When a kerb blow overpowers a robot's steering clutch, something must catch the steering crank. Please design that stop. We need 40 a year.

Take the crank's axis as x = 0, y = 0 and its underside as z = 0. The crank is 15 mm thick. Driven travel is ±19° and must stay free. The crank's two rear corners are 13 mm radii about (±22, −66). At about 20.5° the outer one reaches 56.7 mm from the middle, near y −54. It must be caught there on either side.

Two aluminium frame plates, 4 mm thick, have inner faces at x = ±58. Each has a window below z 15 around this spot, for the tie rods. A shelf's rear edge lies at y −45, z 24 to 28; stay behind it. The worst force is 2 kN, about 53 mm behind the axis. The place is open to road spray, and the frame is welded.

One flat bridge catches the crank on both sides. I cut it from 8 mm 5052-H32, the frame's own alloy, so it can be welded through slots in both plates. It is 144 mm wide and stands 10 mm outside each plate for the weld.

Two legs reach down to z 5, with inner faces at 56.7 mm. They meet the crank's round corner over 10 mm of height, at each leg's rear edge. A hard blow can dent the aluminium there; how far is to be tested. At 19° about 1.6 mm of gap remains.

The legs hang beside the tie-rod windows, so each bends from the window's upper edge: 2,000 × 5 / (8 × 15.3² / 6) = 32 MPa. Beside a weld about 90 is allowed. The bar between them is 25 mm deep and passes 4 mm above the crank.

CAD program (OpenSCAD, mm):

```openscad
// Steering stop.

$fn = 96;

STEER_BACK = 66;
CRANK_X = 22;
CRANK_Z = 266;
CRANK_T = 15;
STEER = 19;
STOP_ANGLE = STEER + 1.5;
CRANK_EAR = 13;
STOP_T = 8;
STOP_X = 72;
STOP_Z = [271, 310];
STOP_GAP = CRANK_X * cos(STOP_ANGLE) + STEER_BACK * sin(STOP_ANGLE) + CRANK_EAR;
STOP_R = 3;

// A rectangle about the y axis, from low to high, with rounded corners.
module rounded(half_width, low, high, r) {
    offset(r = r)
        offset(delta = -r)
            translate([-half_width, low])
                square([2 * half_width, high - low]);
}

// It passes through both frame plates and bridges the crank.
//
// Drawn upright: y here is height, with the crank's underside at 266. The thickness runs back from the shelf's edge, from the brief's y -45 to -53.
module steering_stop_flat() {
    low = STOP_Z[0];
    high = STOP_Z[1];
    difference() {
        rounded(STOP_X, low, high, STOP_R);
        // the gap's lower corners lie below the stop, so its mouth stays sharp
        rounded(STOP_GAP, low - 2 * STOP_R, CRANK_Z + CRANK_T + 4, STOP_R);
    }
}

linear_extrude(height = STOP_T)
    steering_stop_flat();
```
